Between the wheels on its right side, a delivery robot needs a low panel that hides the chassis and takes kicks. Datum: the robot's centreline, the ground, and a line 270 mm behind the front axle, called zero.

- The outer face is nearly flat, 266 mm out, and meets the panel above at a height of 230 mm. That panel is screwed on from above at 55 mm before and behind zero, 19 mm inside the face.
- Two steel stays with M5 threads, 103 mm before and behind zero, 240 mm out, underside at 230 mm.
- The steered front tyre sweeps a ball of 151 mm radius, centred 270 mm ahead, 203 mm out and 148 mm up.
- The rear tyre, 260 mm in diameter, turns 290 mm behind zero and rises 19 mm, moving 4 mm forward as it does.
- A 200 N kick anywhere. Spray and grit.
- 50 a year.

I print this panel in PA12 and paint it. Its lugs, ribs and lips all point straight inward and would draw from a mould; only the upright screw holes would need slides or drilling. But 50 a year don't pay for the mould.

The wheels shape the ends. The rear one is an arc of 155 mm round the axle, which leaves 25 mm to the tyre, and about 10 at the panel's top edge when it has risen fully. The front one keeps well outside the steered tyre's ball. That leaves about 220 mm of panel at the bottom and 290 at the top. Lips along the upper part of both arches reach inward and stiffen the free edges of the 3 mm wall.

A kick should go into the steel, so the two stay lugs are 5 mm thick, each with a 4 mm rib running down the wall. Their holes are 6.6 mm for M5 screws, to line the panel up with its neighbours. Two 12 mm high bosses take the upper panel's tapping screws. The lower edge tucks in by 15 mm.

The part in FreeCAD (millimetres):

```python
"""Side skirt right."""

import math

import FreeCAD as App
import Part
from FreeCAD import Vector

Z = Vector(0, 0, 1)
CROSS_Y = 103
STAY_D = -26
FLANK_STAY_Z = 230
MID, CORNER_X, CORNER_Y, CORNER_R, SIDE_BOW = -15, 158, 326, 100, 3
WALL = 3
SKIRT_LOW = 154
SKIRT_TOP = 230
SKIRT_IN, SKIRT_BEND_Z, SKIRT_BEND_R = 15, 172, 45
FRONT_ARCH = (-235, 128, 152)  # y, z, radius
REAR_ARCH = (290, 130, 155)
ARCH_LIP = 17
ARCH_LIP_LOW = 190  # none where the steered tyre rises
SKIRT_FIX = -19
TAB_T = 5


def sin(angle):
    return math.sin(math.radians(angle))


def cos(angle):
    return math.cos(math.radians(angle))


# The flank is an arc about an upright axis far across the body
SIDE_R = CORNER_Y / sin(SIDE_BOW)
FLANK_R = SIDE_R + CORNER_R
AXIS = Vector(CORNER_X - SIDE_R * cos(SIDE_BOW), MID, 0)
SIDE_X = AXIS.x + FLANK_R
REACH = 2  # degrees each way; the ends lie within the wheel arches


def flank_heading(y, d=0):
    return math.degrees(math.acos((MID - y) / (FLANK_R + d)))


def standing(heading, d):
    """An upright frame on the skin: -y outward."""
    r = FLANK_R + d
    spot = AXIS + Vector(r * sin(heading), -r * cos(heading), 0)
    return App.Placement(spot, App.Rotation(Z, heading))


def along_flank(wire):
    """Sweeps a closed section along the flank."""
    face = Part.Face(wire).rotated(AXIS, Z, -REACH)
    return face.revolve(AXIS, Z, 2 * REACH)


def skirt_line(by):
    """The skirt's profile, moved square to itself into the body."""
    lean = math.degrees(math.atan2(SKIRT_IN, SKIRT_BEND_Z - SKIRT_LOW))
    r = SKIRT_BEND_R - by
    centre = Vector(SIDE_X - SKIRT_BEND_R, MID,
                    SKIRT_BEND_Z + SKIRT_BEND_R * math.tan(math.radians(lean / 2)))
    a, m, b = [centre + Vector(r * cos(t), 0, -r * sin(t)) for t in (lean, lean / 2, 0)]
    bend = Part.BSplineCurve()
    bend.interpolate(Points=[a, m, b],
                     InitialTangent=Vector(sin(lean), 0, cos(lean)),
                     FinalTangent=Z)
    low = Vector(SIDE_X - SKIRT_IN - by / cos(lean), MID, SKIRT_LOW)
    top = Vector(SIDE_X - by, MID, SKIRT_TOP)
    return low, top, [Part.makeLine(low, a), bend.toShape(), Part.makeLine(b, top)]


def arches(grow=0):
    return [Part.makeCylinder(r + grow, 100, Vector(200, y, z), Vector(1, 0, 0))
            for y, z, r in (FRONT_ARCH, REAR_ARCH)]


def round_corners(box, corners, radius):
    """Rounds the upright edges that stand at these (x, y)."""
    edges = [e for e in box.Edges
             if e.BoundBox.ZLength > 1
             and (round(e.CenterOfMass.x), round(e.CenterOfMass.y)) in corners]
    return box.makeFillet(radius, edges)


def flank_wall():
    """A length of the skirt, with the wheel arches cut."""
    low, top, outer = skirt_line(0)
    inner_low, inner_top, inner = skirt_line(WALL)
    edges = outer + [Part.makeLine(top, inner_top)] + inner[::-1] + [Part.makeLine(inner_low, low)]
    wall = along_flank(Part.Wire(edges))

    x0, x1 = SIDE_X - ARCH_LIP, SIDE_X - 1
    band = along_flank(Part.makePolygon([
        Vector(x0, MID, ARCH_LIP_LOW),
        Vector(x1, MID, ARCH_LIP_LOW),
        Vector(x1, MID, SKIRT_TOP),
        Vector(x0, MID, SKIRT_TOP),
        Vector(x0, MID, ARCH_LIP_LOW),
    ]))
    skirt = wall.multiFuse([band.common(arch) for arch in arches(WALL)])
    for arch in arches():
        skirt = skirt.cut(arch)
    return skirt


def skirt_lug(heading):
    """A screw lug on the inside of a lower panel."""
    z0 = SKIRT_TOP - 12
    y0 = SKIRT_FIX + 2
    lug = Part.makeBox(12, 6 - y0, 12, Vector(-6, y0, z0))
    lug = round_corners(lug, [(-6, 6), (6, 6)], 5)
    lug = lug.cut(Part.makeCylinder(3.1 / 2, 14, Vector(0, 0, z0 - 1)))
    return lug.transformed(standing(heading, SKIRT_FIX).toMatrix())


def stay_lug(heading, way):
    """A ribbed lug, screwed from below to the chassis's stay."""
    z = FLANK_STAY_Z
    end = 7 - STAY_D
    lug = Part.makeBox(24, end - 2, TAB_T, Vector(min(-6 * way, 18 * way), 2, z - TAB_T))
    lug = round_corners(lug, [(-6 * way, end)], 5)
    lug = lug.cut(Part.makeCylinder(6.6 / 2, TAB_T + 2, Vector(0, -STAY_D, z - TAB_T - 1)))
    points = [(2, SKIRT_TOP), (30, z), (30, z - TAB_T), (7, 175), (3.5, 175), (2, 190)]
    profile = Part.makePolygon([Vector(14 * way, y, h) for y, h in points + points[:1]])
    rib = Part.Face(profile).extrude(Vector(4 * way, 0, 0))
    return lug.fuse(rib).transformed(standing(heading, 0).toMatrix())


FLANK_TABS = [flank_heading(y) for y in (-55, 55)]
FLANK_STAYS = [flank_heading(y, STAY_D) for y in (-CROSS_Y, CROSS_Y)]

lugs = [skirt_lug(heading) for heading in FLANK_TABS]
lugs += [stay_lug(heading, way) for heading, way in zip(FLANK_STAYS, (1, -1))]
left = flank_wall().multiFuse(lugs).removeSplitter()

# Turns the left-hand piece into the right-hand one
result = left.mirror(Vector(0, 0, 0), Vector(1, 0, 0))
Part.show(result)
```
